We need a cross rail for the base of a welded machine frame, used in two places: low at the front and high in the middle. In both it runs between two side rails, 80 mm high, whose inner faces are 1,692 apart, and finishes level with them above and below.

Take the rail's middle as datum, x along it. At the front, two levelling feet stand beneath it at x = -610 and 755. On an uneven floor each may push up with 2 kN. A sheet panel's lip lies flat against the underside there, held by four M5 screws at x = -780, -300, 180 and 660, each 14 ahead of the centreline. The panel comes off for service. In the middle position the rail carries cross members and needs no screws.

Indoor use, painted frame. 24 a year.

A closed tube suits a beam that is loaded from beneath and welded at both ends. I take 60 x 80 x 3 in S235, upright, so it matches the side rails' 80. With both feet at 2 kN the largest moment is about 430 N m, at the left foot. On 17,500 mm³ that is 25 MPa.

It is sawn square to 1,692, so it drops between the side rails without coping.

A 3 mm wall gives an M5 screw fewer than four threads, too few for a panel that comes off often. So I drill four 7 mm holes for rivet nuts, countersunk to 9 so that the nuts sit flush and the lip lies flat. They go in after painting. Until then the open holes let air out of the tube during welding.

The middle position takes no nuts and could do with a single hole, to let the air out during welding. At 24 a year I keep one part and one drilling jig for both.

CAD program (FreeCAD, mm):

```python
"""Long rail."""

import FreeCAD as App
import Part
from FreeCAD import Vector

RIVET_NUTS = {5: (7, 12), 6: (9, 14), 8: (11, 16)}  # by thread: hole, and length as set
RAIL_H = 80
RAIL_W = 60
WALL = 3
SIDE_X = 876
INNER_X = 2 * SIDE_X - RAIL_W
FRONT_RAIL_Y = 182
PANEL_BOLTS = [(x, 168) for x in (-780, -300, 180, 660)]


def rounded_bar(length, wide, high, radius):
    """A bar along x about its middle, with its long edges rounded."""
    box = Part.makeBox(length, wide, high, Vector(-length / 2, -wide / 2, -high / 2))
    long_edges = [e for e in box.Edges if abs(e.CenterOfMass.x) < 0.001]
    return box.makeFillet(radius, long_edges)


def riveted(at, size, wall):
    """The seat of a countersunk rivet nut."""
    d = RIVET_NUTS[size][0]
    sink = d + 2
    r = d / 2
    mouth = sink / 2 - r
    cone = Part.makeCone(sink / 2, r, mouth, at)
    bore = Part.makeCylinder(r, wall - mouth, at + Vector(0, 0, mouth))
    return cone.fuse(bore)


radius = 2 * WALL
outside = rounded_bar(INNER_X, RAIL_W, RAIL_H, radius)
inside = rounded_bar(INNER_X, RAIL_W - 2 * WALL, RAIL_H - 2 * WALL, radius - WALL)
piece = outside.cut(inside)

holes = [riveted(Vector(x, y - FRONT_RAIL_Y, -RAIL_H / 2), 5, WALL) for x, y in PANEL_BOLTS]
piece = piece.cut(holes)

result = piece.removeSplitter()
Part.show(result)
```
